The bottom of a two-column clothes locker has to carry 300 N in each column and pass about 1,550 N from the side walls and a central partition down to a plinth. Taking the locker's centre plane, its front and the ground as datum, the compartment floor is at height 165 and the plinth's top at 100, with 5 mm screws 292 either side at depths 60 and 465. The side walls' inner faces are 304.2 either side, the back's is at depth 499.2, and the front uprights end 276.8 either side. Two doors stand on 6 mm pivots at 27 left and 263 right, depth 8, each pressing down with up to 325 N; 6 mm stop pins come up at 54.2 left and 235.8 right, depth 20.7. Both pivots and pins are held from below. The rooms are damp, and 4,000 are made a year.

One folded tray can be floor, front rail and footing together. It is 0.8 mm DC01, punched and notched on a turret, folded, spot welded to the walls and powder coated with them.

- **Sides:** flanges run the full 65 mm down to the plinth, so the side walls' load goes straight down through upright sheet. Returns 25 mm wide sit on the plinth and have four 6.5 mm holes for its screws.
- **Front:** a 65 mm rail with a 16 mm return stiffens the edge and carries the partition's front end. The door pivots stand only 8 mm behind it, so their 325 N hardly bends the flat sheet. The rail is 553.6 mm long and butts against the uprights. Spot welds can't join a butt, so each end gets a 20 mm seam weld, ground flush before coating; without it the right pivot's load would hang on 26 mm of flat sheet beside the rail.
- **Rear:** a 15 mm flange is enough for a row of spot welds to the back.

The four holes for pivots and stop pins are 6.5 mm. They clear the 6 mm parts, which are located from below.

The part in FreeCAD (millimetres):

```python
"""Floor."""

from math import cos, radians, sin
import FreeCAD as App
import Part
from FreeCAD import Vector

WIDTH = 610
DEPTH = 500
PLINTH_H, SETBACK = 100, 25
FRAME, SILL = 30, 65  # stiles, centre post and top rail; bottom rail
T, BEND_R = 0.8, 1  # sheet and inside radius of the folds
LAP = 15
RETURN = 16
FOOT_W = 25  # the floor's returns that sit on the plinth
FIX_IN, FIX_END = 13, 35  # plinth screws and glides, from the plinth's sides and ends
FIX_HOLE_D = 6.5
GAP = 3
PIVOT_IN, PIVOT_Y = 9, 8  # the axis, from the door's right edge and from its face
PIN_HOLE_D = 6.5
LIMIT_R = 30
LIMIT_ANGLE = 155
BEND = BEND_R + T  # outside radius of a fold
WALL_X, BACK_Y = WIDTH / 2 - T, DEPTH - T  # inner faces
SILL_Z = PLINTH_H + SILL
STILE_X = WIDTH / 2 - FRAME
OPENING = STILE_X - FRAME / 2
COLUMNS = [side * (FRAME + OPENING) / 2 for side in (-1, 1)]
DOOR_W = OPENING - 2 * GAP
PIVOT_X = DOOR_W / 2 - PIVOT_IN
LAP_END = DEPTH - LAP - 1  # side flanges end ahead of the back's
FIXINGS = [(side * (WIDTH / 2 - FIX_IN), y) for side in (-1, 1) for y in (SETBACK + FIX_END, DEPTH - FIX_END)]
LIMIT = (LIMIT_R * cos(radians(LIMIT_ANGLE)), LIMIT_R * sin(radians(LIMIT_ANGLE)))
PIVOTS = [(x + PIVOT_X, PIVOT_Y) for x in COLUMNS]
LIMITS = [(x + LIMIT[0], y + LIMIT[1]) for x, y in PIVOTS]


def rounded_bar(length, width, height, radius):
    """A bar along X with rounded long edges, centred on the origin."""
    bar = Part.makeBox(length, width, height, Vector(-length / 2, -width / 2, -height / 2))
    long_edges = [e for e in bar.Edges if abs(e.tangentAt(e.FirstParameter).x) > 0.5]
    return bar.makeFillet(radius, long_edges)


def sleeve(width, height, length):
    """A closed rectangular sleeve of sheet with folded corners, centred on the origin."""
    outside = rounded_bar(length, width, height, BEND)
    bore = rounded_bar(2 * length, width - 2 * T, height - 2 * T, BEND_R)
    return outside.cut(bore)


plate = Part.makeBox(
    2 * (WALL_X - BEND), BACK_Y - 2 * BEND, T, Vector(-(WALL_X - BEND), BEND, SILL_Z - T)
)

# front rail with its return, and the back flange
rail = sleeve(BACK_Y, SILL, 2 * (STILE_X + BEND))
rail = rail.translated(Vector(0, BACK_Y / 2, PLINTH_H + SILL / 2))
rail = rail.cut(Part.makeBox(WIDTH, DEPTH, SILL - LAP, Vector(-WIDTH / 2, RETURN, PLINTH_H)))

# side flanges with the returns that sit on the plinth
sides = sleeve(2 * WALL_X, SILL, LAP_END - BEND)
sides = sides.rotated(Vector(0, 0, 0), Vector(0, 0, 1), 90)
sides = sides.translated(Vector(0, (BEND + LAP_END) / 2, PLINTH_H + SILL / 2))
sides = sides.cut(
    Part.makeBox(2 * (WALL_X - FOOT_W), DEPTH, T, Vector(-(WALL_X - FOOT_W), 0, PLINTH_H))
)

pin_holes = [Part.makeCylinder(PIN_HOLE_D / 2, T, Vector(x, y, SILL_Z - T)) for x, y in PIVOTS + LIMITS]
fix_holes = [Part.makeCylinder(FIX_HOLE_D / 2, T, Vector(x, y, PLINTH_H)) for x, y in FIXINGS]

result = plate.fuse([rail, sides]).cut(pin_holes + fix_holes).removeSplitter()
Part.show(result)
```
